Right half of the gearbox of a shape-changing toy car; the other half closes on the middle plane. Datum: x rearward from the turret's axis, y from the middle plane, z above the ground.

- Upright 2 mm shafts on the middle plane at x 0, 19.7 and 32.2. The first drives the wheels in the turret, which swivels on it, and ends at z 40.4. The turret's 8 mm collar comes up round it through the box's floor, to an 11 mm flange at z 25 to 26.2.
- Cross shafts (x, z): 2 mm at (42.7, 21.9) and (52.5, 18.1), to y 11.5; fixed 3 mm crank axle at (58.6, 27.9), to y 15.4; turning 4 mm journal at (80.1, 28.2), y 5.6 to 12.3.
- Crank load: 22 N at y 2.
- Motor at (32.2, 15.4), front at y 12.5: can 20.1 x 15.1, boss 6.1.
- The neck swings about (78, 39) on a 5.2 mm bore, y 12.9 to 16.3. A 2 mm shaft turns on the same axis.
- A link starts at y 19.8 on a fixed 2 mm pin at (85.2, 46.2).
- The nose's leg, swung out, stops against the half at x 26.4 to 30, y 15.9, z 26.5 to 28.5.
- Thread-forming screws 2.3 x 8: three from the other half at (x, z) (-13.2, 27.5), (25.6, 18.6) and (87.6, 40.2), heads seated at y -10.5; two up through the chassis floor at (x, y) (40.6, 8.8) and (62.9, 8.8), heads seated at z 5.8.
- Chassis floor z 7.8; battery bay behind x 70.6, top z 24.1.
- Gears in silicone grease; 1.5 m drops; 100,000 a year.

Splitting on the middle plane lets the upright shafts drop into half bearings, while the cross shafts stand in bosses on the side wall. I mould the half in ABS with 1.5 mm walls, 12.5 mm deep, so that the neck clears it by 0.4 mm.

The crank's axle is the hard case, since its 22 N acts 8 mm from the grip. Past the bore's 0.3 mm lead-in, a 7 mm boss grips the axle over 5.4 mm, with a peak pressure from the load of about 18 MPa, well under ABS's 40.

A tower on the roof guides the turret's shaft over about 10 mm, and gussets brace it. A hood and two claws hold the motor. Their first 2.5 mm is 0.08 mm tight, so the motor presses in without screws.

A 5 mm trunnion carries the neck, with the bore for the inner shaft in it. The link's boss reaches y 19.6. Three bosses take the screws that close the halves. The outer edge is rounded 2.25 mm, which keeps the wall even round the corner.

CAD program (build123d, mm):

```python
"""Right gearbox. Here x starts 66 mm ahead of the turret's axis; y and z are as in the brief."""

import math
from build123d import *

WALL = 2
DRAFT = 0.7  # degrees, on most ribs and bosses; the box's walls have 0.55
GAP = 0.2  # between moulded faces that pass each other
SCREW_L = 8
PILOT = 1.8
BOSS = 4.6
DEEP_PILOT = 7.3
PIN = 2
LINK_PIN = (PIN, 8, 4.6)
RUN = 2.2
TIGHT = 1.98
FLOOR = (5.8, 7.8)
BAY_ROOF = 22.3
DECK = BAY_ROOF + 1.8
TURRET_X = 66
MOTOR_D = 20.1
MOTOR_FLATS = 15.1
MOTOR_BOSS = 6.1
SLEEVE_L, MOTOR_GRIP = 6.5, 0.04  # of its seat on the gearbox
MODULE = 0.5
SHIFT = 0.3
PINION = 10
SPUR = 40
WORM_WHEEL = 30
MIDDLE_GEAR = 32
CRANK_GEAR = 36
WORM_D = 6


def centres(a, b):
    return MODULE * (a + b) / 2


def polar(centre, radius, degrees):
    return centre[0] + radius * math.cos(math.radians(degrees)), centre[1] + radius * math.sin(math.radians(degrees))


def heading(a, b):
    return math.degrees(math.atan2(b[1] - a[1], b[0] - a[0]))


IDLER_X = TURRET_X + centres(SPUR, SPUR) - 2 * SHIFT * MODULE
UPRIGHT_X = IDLER_X + centres(SPUR, PINION)
MOTOR_Z = 15.4
MOTOR_AT, UPRIGHT, IDLER, TURRET = (UPRIGHT_X, MOTOR_Z), (UPRIGHT_X, 0), (IDLER_X, 0), (TURRET_X, 0)
WORM_WHEEL_AT, WORM_FOOT = (UPRIGHT_X + (WORM_D + MODULE * WORM_WHEEL) / 2, 21.9), FLOOR[1] + GAP  # the worm shaft floats between its two tips
MIDDLE_SLANT, CRANK_SLANT = -21, 58
MIDDLE_AT = polar(WORM_WHEEL_AT, centres(PINION, MIDDLE_GEAR), MIDDLE_SLANT)
CRANK_AT = polar(MIDDLE_AT, centres(PINION, CRANK_GEAR), CRANK_SLANT)
BOX_Y, BOX_WALL, BOX_NOSE, BOX_TOP = 12.5, 1.5, 23, 32
BOX_CORNERS, BOX_EDGE = (2.6, 1.8), 1.5 * BOX_WALL  # radii of its outline, round and hollow, and of the edge round each side
BOX_ROOT = BOX_Y - BOX_WALL + 0.1  # bosses near that edge spring from this level
BOX_SIDE = [(48.6, BOX_NOSE), (87.4, BOX_NOSE), (87.4, FLOOR[1]), (131.6, FLOOR[1]), (131.6, 15), (136, 19.5), (136, DECK + GAP), (149.7, DECK + GAP), (158, 32.6), (158, 42.6), (154.4, 48.2),
            (139, 52), (134, 49.6), (129, 41.4), (119, 39.5), (112, BOX_TOP), (48.6, BOX_TOP)]
BOX_SCREWS, BOX_FEET = [(52.8, 27.5), (91.6, 18.6), (153.6, 40.2)], [(106.6, 8.8), (128.9, 8.8)]
TOWER_D, TOWER_TOP, THRUST_PAD = 5.4, 41, (5, 33.2)  # the upper bearing of the turret shaft; length and top of the pad that takes the worm's thrust
COLLAR_D = 8
COLLAR_PLAY = 0.5
WORM_PINION_Y = 9.5
MIDDLE_WHEEL_Y = (6.5, 9.5)
SHAFT_Y = (-4.5, 11.5)  # of the two gear shafts along y
WORM_SHAFT = (24, [(2, 22)])
LEVER_SHAFT = (28, [(13.5, 24.5)])
IDLER_STEP = (23.9, 25.6)  # the idler shaft stands on its tip in this blind bearing
NECK_AT = (144, 39)
ROCKER_REACH = 11
ROCKER_SLANT = -79
ROCKER_AT = polar(NECK_AT, ROCKER_REACH, ROCKER_SLANT)
ROCKER_JOURNAL = 4
CRANK_AXLE = (3, 12)
BEARING_BOSS = 7
ROCKER_Y = (3.1, 5.6)
CRANK_GEAR_Y = (3.2, 6.2)
ARBOR = 7.8
LINK_FOOT = polar(NECK_AT, 10.2, 45)
NOSE_STOP = ((92.4, 96), 15.9)  # a pad on the gearbox for the leg of the spread nose: from and to along the car, and how far out
TRUNNION = 5
ANCHOR_D = 6.8
LINK_Y = (19.8, 22.8)
CHEEK_Y = 16.3
LEG_Z = (DECK + 2.4, DECK + 2.4 + WALL)


def outline(path):
    """A closed face through corners; a list among them is a smooth curve."""
    runs = [step if isinstance(step, list) else [step] for step in path]
    edges = []
    for run, following in zip(runs, runs[1:] + runs[:1]):
        if len(run) > 1:
            edges.append(Edge.make_spline([Vector(*p) for p in run]))
        if math.dist(run[-1], following[0]) > 1e-6:
            edges.append(Edge.make_line(run[-1], following[0]))
    return upright(Face(Wire(edges)))


def upright(face):
    return face if face.normal_at().Z > 0 else -face


def grown(face, by):
    edges = face.outer_wire().offset_2d(by).edges()
    return upright(Face(Wire([Edge.make_spline([edge @ (k / 12) for k in range(13)]) if edge.geom_type == GeomType.OFFSET else edge for edge in edges])))


def disc(centre, d):
    return Face(Wire.make_circle(d / 2, Plane((*centre, 0))))


def oblong(x0, x1, y0, y1, r=0):
    face = outline([(x0, y0), (x1, y0), (x1, y1), (x0, y1)])
    return upright(face.fillet_2d(r, face.vertices())) if r else face


def rounded(path, radius, hollow=None):
    """A closed face, drawn anticlockwise, whose corners are rounded: all alike, the hollow ones by a radius of their own, or each by its own from a list."""
    arcs = []
    for k, (before, corner, after) in enumerate(zip(path[-1:] + path[:-1], path, path[1:] + path[:1])):
        back, ahead = heading(corner, before), heading(corner, after)
        half = ((ahead - back + 180) % 360 - 180) / 2
        r = radius[k] if isinstance(radius, list) else hollow if hollow and half > 0 else radius
        leg, reach = r / math.tan(math.radians(abs(half))), r / math.sin(math.radians(abs(half)))
        arcs.append((polar(corner, leg, back), polar(corner, reach - r, back + half), polar(corner, leg, ahead)))
    lines = [Edge.make_line(arc[2], following[0]) for arc, following in zip(arcs, arcs[1:] + arcs[:1])]
    return upright(Face(Wire([edge for arc, line in zip(arcs, lines) for edge in ([line] if arc[0] == arc[2] else [Edge.make_three_point_arc(*arc), line])])))


def inset(edge, by):
    """A closed outline moved inward, its corners kept sharp."""
    if any(side.geom_type != GeomType.LINE for side in edge.edges()):
        return edge, edge.offset_2d(-by, Kind.INTERSECTION)
    corners = [side @ 0 for side in edge.order_edges()]
    sides = [(b - a).normalized() for a, b in zip(corners, corners[1:] + corners[:1])]
    inward = Vector(0, 0, math.copysign(1, sum(a.cross(side).Z * (b - a).length for a, b, side in zip(corners, corners[1:] + corners[:1], sides))))
    moved = [corner + inward.cross(a + b) * by / (1 + a.dot(b)) for corner, a, b in zip(corners, sides[-1:] + sides[:-1], sides)]
    return Wire.make_polygon(corners), Wire.make_polygon(moved)


def prism(face, root, tip, draft=0.0, plane=Plane.XY):
    """The face drawn from one level of the plane to another, narrowing by the draft."""
    high = (0, 0, abs(tip - root))
    if draft:
        foot, top = inset(face.outer_wire(), high[2] * math.tan(math.radians(draft)))
        solid = Solid.make_loft([foot, top.translate(high)], ruled=True)
    else:
        solid = Solid.extrude(face, high)
    return plane * (solid if tip > root else solid.mirror(Plane.XY)).translate((0, 0, root))


def post(centre, d, root, tip, draft=DRAFT, plane=Plane.XY):
    """A round boss or hole, d across at its root."""
    high = abs(tip - root)
    base = Plane((*centre, root), (1, 0, 0), (0, 0, 1 if tip > root else -1))
    solid = Solid.make_cone(d / 2, d / 2 - high * math.tan(math.radians(draft)), high, base) if draft else Solid.make_cylinder(d / 2, high, base)
    return plane * solid


def peg(centre, d, root, tip, plane=Plane.XY):
    """A parallel peg with a chamfered tip."""
    short = tip - math.copysign(0.3, tip - root)
    return plane * turned([(0, root), (d / 2, root), (d / 2, short), (d / 2 - 0.3, tip), (0, tip)]).translate((*centre, 0))


def bore(centre, d, mouth, end, lead=0.3, plane=Plane.XY):
    """A hole with a lead-in at its mouth. A deep one goes on with draft."""
    way, deep = 1 if end > mouth else -1, abs(end - mouth)
    plain = deep if deep <= 2.5 * d else lead + 2
    floor = [(d / 2 - (deep - plain) * math.tan(math.radians(DRAFT)), end)] if plain < deep else []
    section = outline([(0, mouth - way * 0.1), (d / 2 + lead + 0.1, mouth - way * 0.1), (d / 2, mouth + way * lead), (d / 2, mouth + way * plain), *floor, (0, end)])
    return plane * Solid.revolve(Plane.XZ * section, 360, Axis.Z).translate((*centre, 0))


def turned(profile):
    """A profile of (radius, z), revolved."""
    return Solid.revolve(Plane.XZ * outline(profile), 360, Axis.Z)


def crowned(solid, radius, axis=Axis.Z):
    """With the rim of its end along that axis rounded."""
    return solid.fillet(radius, solid.faces().sort_by(axis)[-1].edges())


def cut(*solids):
    for solid in solids:
        add(solid, mode=Mode.SUBTRACT)


def through(face):
    """An outline in plan, through the whole height of the car."""
    return prism(face, -20, 90)


def sideways(face, root, tip, draft=DRAFT):
    """An outline from the side, drawn from so far left of the middle to so far."""
    return prism(face, root, tip, draft, Plane.XZ)


def screw_boss(at, outside, other):
    """In the half that takes the thread: a boss that reaches past the middle plane into a socket in the other half, cored from outside."""
    tip = 3.6 - other
    add(post(at, BOSS, tip, outside - 0.5, -DRAFT, Plane.XZ))
    cut(bore(at, PILOT, tip, tip + DEEP_PILOT - 0.3, plane=Plane.XZ), post(at, 2.6, outside + 0.01, tip + DEEP_PILOT + 0.9, plane=Plane.XZ))


def shaft_boss(at, face, end):
    """Holds a gear's shaft, and the gear at its face."""
    add(post(at, 4.2, face, BOX_Y - 0.5, -DRAFT, Plane.XZ))
    cut(bore(at, PIN + (0.13 if end - face > 2.5 * PIN else 0.05), face, end, plane=Plane.XZ))
    if end < BOX_Y - 3:
        cut(post(at, 2.2, BOX_Y + 0.01, end + 1.2, plane=Plane.XZ))


def gearbox_room():
    return crowned(sideways(grown(rounded(BOX_SIDE, *BOX_CORNERS), -BOX_WALL), 0, BOX_Y - BOX_WALL, 0.55), BOX_WALL / 2, -Axis.Y)


def gearbox_half():
    """What both halves share, drawn on the left."""
    side, seat, (pad, pad_top) = rounded(BOX_SIDE, *BOX_CORNERS), LINK_Y[0] - GAP, THRUST_PAD
    with BuildPart() as half:
        add(crowned(sideways(side, 0, BOX_Y, 0.55), BOX_EDGE, -Axis.Y))
        # The anchor of a levelling link, which also stops the raised neck, and the pad over the worm
        add(post(LINK_FOOT, ANCHOR_D + 0.04, BOX_Y - BOX_EDGE, seat, 0.55, Plane.XZ) & sideways(grown(side, -0.03), 0, seat, 0.55))
        add(sideways(oblong(UPRIGHT_X - pad / 2, UPRIGHT_X + pad / 2, BOX_TOP - BOX_EDGE - 0.5, pad_top), 0, BOX_Y, 0.55))
        cut(gearbox_room())
        add([peg(NECK_AT, TRUNNION, BOX_Y, CHEEK_Y, Plane.XZ), post(NECK_AT, ARBOR, BOX_Y - 0.5, BOX_Y - BOX_WALL - 0.1, plane=Plane.XZ)])
        cut(bore(NECK_AT, RUN - 0.05, BOX_Y - BOX_WALL - 0.1, LEVER_SHAFT[0] / 2 + 0.15, plane=Plane.XZ))
        cut(bore(LINK_FOOT, TIGHT, seat, seat - LINK_PIN[2] - 0.3, plane=Plane.XZ))
        add(sideways(oblong(*NOSE_STOP[0], *LEG_Z), BOX_Y - 0.1, NOSE_STOP[1]))
        for x, y in BOX_FEET:
            add(sideways(oblong(x - 2.2, x + 2.2, FLOOR[1] + 0.5, FLOOR[0] + SCREW_L + 1.6), BOX_ROOT, y - 2.2) & sideways(grown(side, -BOX_WALL / 2), 0, BOX_Y, 0))
            cut(bore((x, -y), PILOT, FLOOR[1] + 0.1, FLOOR[0] + SCREW_L + 0.6))
        # Tower for the turret shaft, with a gusset each way
        add(post(TURRET, TOWER_D, BOX_TOP - 0.5, TOWER_TOP, 0) & through(oblong(0, 200, -BOX_Y, 0)))
        add(sideways(outline([(TURRET_X - 7, BOX_TOP - 0.5), (TURRET_X + 7, BOX_TOP - 0.5), (TURRET_X + 2.4, TOWER_TOP - 1), (TURRET_X - 2.4, TOWER_TOP - 1)]), 0, 1.2, 0))
        add(prism(outline([(-1, BOX_TOP - 0.5), (BOX_EDGE - BOX_Y, BOX_TOP - 0.5), (-2.4, TOWER_TOP - 1), (-1, TOWER_TOP - 1)]), 60, 72, plane=Plane.YZ) & sideways(oblong(TURRET_X - 0.8, TURRET_X + 0.8, 30, 45), 0, BOX_Y))
        add(sideways(oblong(IDLER_X - 2.4, IDLER_X + 2.4, BOX_NOSE + 1, IDLER_STEP[1]), BOX_ROOT, 0, 0.55))
        cut(post(TURRET, COLLAR_D + 2 * COLLAR_PLAY, BOX_NOSE - 1, BOX_NOSE + 3, 0))
        cut(post(TURRET, RUN, BOX_TOP - 3, TOWER_TOP + 1, 0), post(IDLER, RUN, IDLER_STEP[0], BOX_TOP + 1, 0), post(UPRIGHT, RUN, 5, WORM_FOOT + WORM_SHAFT[0] + 0.02, 0))
    return half.part


def motor_outline(play=0):
    return upright((disc((0, 0), MOTOR_D + 2 * play) & oblong(-20, 20, -MOTOR_FLATS / 2 - play, MOTOR_FLATS / 2 + play)).face())


(axle, length), face = CRANK_AXLE, MIDDLE_WHEEL_Y[1] + GAP
with BuildPart() as half:
    add(gearbox_half())
    # A hood and two claws grip the motor's can
    sleeve = sideways(motor_outline(1.4).translate(MOTOR_AT), BOX_Y - BOX_EDGE, BOX_Y + SLEEVE_L) - gearbox_room()
    add([sleeve & sideways(oblong(0, 200, *span), BOX_Y - BOX_EDGE, BOX_Y + 8) for span in ((MOTOR_Z + 4.4, 40), (FLOOR[1] + 0.8, MOTOR_Z - 4.6))])
    cut(sideways(motor_outline(-MOTOR_GRIP).translate(MOTOR_AT), BOX_Y, BOX_Y + 2.5, 0), sideways(motor_outline().translate(MOTOR_AT), BOX_Y + 2.5, BOX_Y + 8, -1))
    cut(post(MOTOR_AT, MOTOR_BOSS + 0.2, BOX_Y - 2, BOX_Y + 1, 0, Plane.XZ))
    for (x, z), way, half_high in zip(BOX_SCREWS, (-1, -1, 1), (3.4, 1.7, 1.7)):  # webs to the end walls
        add(sideways(oblong(*sorted((x + way * 3.3, x - way * 0.6)), z - half_high, z + half_high), BOX_ROOT, 0))
    for at in BOX_SCREWS:
        screw_boss(at, BOX_Y, BOX_Y)
    shaft_boss(WORM_WHEEL_AT, WORM_PINION_Y + GAP, SHAFT_Y[1] + 0.05)
    shaft_boss(MIDDLE_AT, face, SHAFT_Y[1] + 0.05)
    add([post(CRANK_AT, BEARING_BOSS, BOX_Y - 0.5, end, plane=Plane.XZ) for end in (face, CRANK_GEAR_Y[0] + GAP + length)])
    add(post(ROCKER_AT, BEARING_BOSS, BOX_ROOT, ROCKER_Y[1] + 0.1, plane=Plane.XZ))
    cut(bore(CRANK_AT, axle - 0.05, face, CRANK_GEAR_Y[0] + GAP + length + 0.1, plane=Plane.XZ), bore(ROCKER_AT, ROCKER_JOURNAL + 0.24, ROCKER_Y[1] + 0.1, ROCKER_Y[1] + 0.4, 0.2, Plane.XZ))
    cut(post(ROCKER_AT, ROCKER_JOURNAL + 0.24, ROCKER_Y[1] + 0.4, BOX_Y + 0.1, 0.55, Plane.XZ))

result = mirror(half.part, Plane.XZ)
```
